This arm carries one motor of a quadcopter; from the motor's axis, with x outward along the arm, it is gripped between two plates whose edge is at x = -146 mm, by M3 screws at (-155.2, 6.3) and (-152.2, -5.1), and it must slide outward past a fixed M3 screw at (-161.2, -12.5), whose nut clamps the same plates. The opposite arm's root lies 0.2 mm away across the craft's centre line, which runs through (-168.5, 3.5) and (-163.3, 10.9). The motor has M3 threads on a 19 mm circle (16 mm on spares) at 45° to the arm, a bell of 33.2 mm diameter and a central screw that needs a key from below, while a side brace bolts on at (-31, -8.9) and (-23, -8.9), and three 2.2 mm leads lie along the top. Thrust is 20 N upwards with no more than 3 mm of rise, a knock may put 81 N sideways on the motor, and 8,000 a year are needed in one shape that serves all four corners, outdoors.

Stiffness decides this part. Carbon fibre epoxy sheet of 50 GPa, 6 mm thick and 10.5 mm wide, rises 20 x 146³ / (3 x 50,000 x 189) = 2.2 mm. At 5 mm thick it would rise 3.8 mm and fail. The 50 GPa holds only along the fibres, so the arm must be routed with its length along one of the sheet's two ply directions; at 45° to them the sheet has less than half that stiffness, and the arm would rise more than 4.4 mm. The sideways knock gives 81 x 146 / 110 = 108 MPa where the arm leaves the plates, which suits this laminate.

The arm is routed flat with every hole straight through, so it can be turned over for the opposite hand. The width also holds the three leads side by side, 6.6 mm in all.

At the motor, four radial slots take both screw circles, and a 7 mm hole lets the key in. The nose runs to a point about 5 mm beyond the bell, so the arm touches an obstacle straight ahead of it before the bell does. A lug on one side carries the brace's two holes. At the root, the hole for the fixed screw is an open notch facing inward, so the arm draws out with that screw in place, once its nut is slackened to free the plates' grip.

The part in CadQuery (millimetres):

```python
"""Arm."""

from math import cos, radians, sin
import cadquery as cq

ARM_T = 6
M3_HOLE = 3.2
MOTOR_X, MOTOR_Y, ARM_ANGLE = 278.5 / 2, 238 / 2, 35.5
ROOT_POST = (9.2, 34)
PRESS_NUT = (18.3, 26.5)
STACK_PITCH = 30.5
ARM_W, ARM_GAP = 10.5, 0.2
NOTCH_L = 8  # lets the arm slide off the fixed screw
ARM_HEAD = [(-17, ARM_W / 2, 8), (-8, 11.8, 3), (-1.5, 8.8, 5), (7, 11.8, 3.5), (13.5, 4.8, 12), (23.5, 0, 1.5)]  # along, across the arm, from the motor
ARM_LUG = [(-8, -11.8, 3), (-14, -10, 5), (-21, -12.8, 4), (-34, -12.8, 4), (-40, -ARM_W / 2, 3)]
ARM_ROOT = [(23, 27, 3), (19.5, 19, 6), (19.5, 12, 3), (15.4, 9, 1.5), (9.5, 17.3, 6), (ARM_GAP / 2, 24, 1.5), (ARM_GAP / 2, 33, 1.5), (6, 38.5, 3)]
SHANK_END = (-145, -146.5)
SHAFT_RELIEF_D, MOTOR_PCD, MOTOR_PCD_SMALL = 7, 19, 16
BRACE_SCREWS = [(-31, -8.9), (-23, -8.9)]


def outline(corners):
    """A sketch through corners (x, y, radius)."""
    points = [c[:2] for c in corners]
    sketch = cq.Sketch().polygon(points + points[:1])
    for x, y, radius in corners:
        sketch = sketch.reset().vertices(cq.selectors.NearestToPointSelector((x, y, 0))).fillet(radius)
    return sketch.reset()


def to_arm(x, y):
    """From the craft's coordinates, with their origin at its centre, to the arm's, with theirs at the motor's axis. ROOT_POST, PRESS_NUT, the fixed screw and ARM_ROOT are given in the craft's."""
    a, x, y = radians(ARM_ANGLE), x - MOTOR_X, y - MOTOR_Y
    return x * cos(a) + y * sin(a), y * cos(a) - x * sin(a)


shank = [(SHANK_END[0], -ARM_W / 2, 2), *[(*to_arm(x, y), r) for x, y, r in ARM_ROOT], (SHANK_END[1] - 3, ARM_W / 2, 4)]
corners = ARM_HEAD + [(u, -v, r) for u, v, r in ARM_HEAD[-2:1:-1]] + ARM_LUG + shank
screw_x, screw_y = to_arm(STACK_PITCH / 2, STACK_PITCH / 2)

result = (
    cq.Workplane("XY")
    .placeSketch(outline(corners))
    .extrude(ARM_T)
    .pushPoints([(0, 0)])
    .circle(SHAFT_RELIEF_D / 2)
    .cutBlind(ARM_T)
    .polarArray((MOTOR_PCD + MOTOR_PCD_SMALL) / 4, 45, 360, 4)
    .slot2D((MOTOR_PCD - MOTOR_PCD_SMALL) / 2 + M3_HOLE, M3_HOLE)
    .cutBlind(ARM_T)
    .pushPoints([*BRACE_SCREWS, to_arm(*ROOT_POST), to_arm(*PRESS_NUT)])
    .circle(M3_HOLE / 2)
    .cutBlind(ARM_T)
    .pushPoints([(screw_x - NOTCH_L / 2, screw_y)])
    .slot2D(NOTCH_L + M3_HOLE, M3_HOLE)
    .cutBlind(ARM_T)
)
```
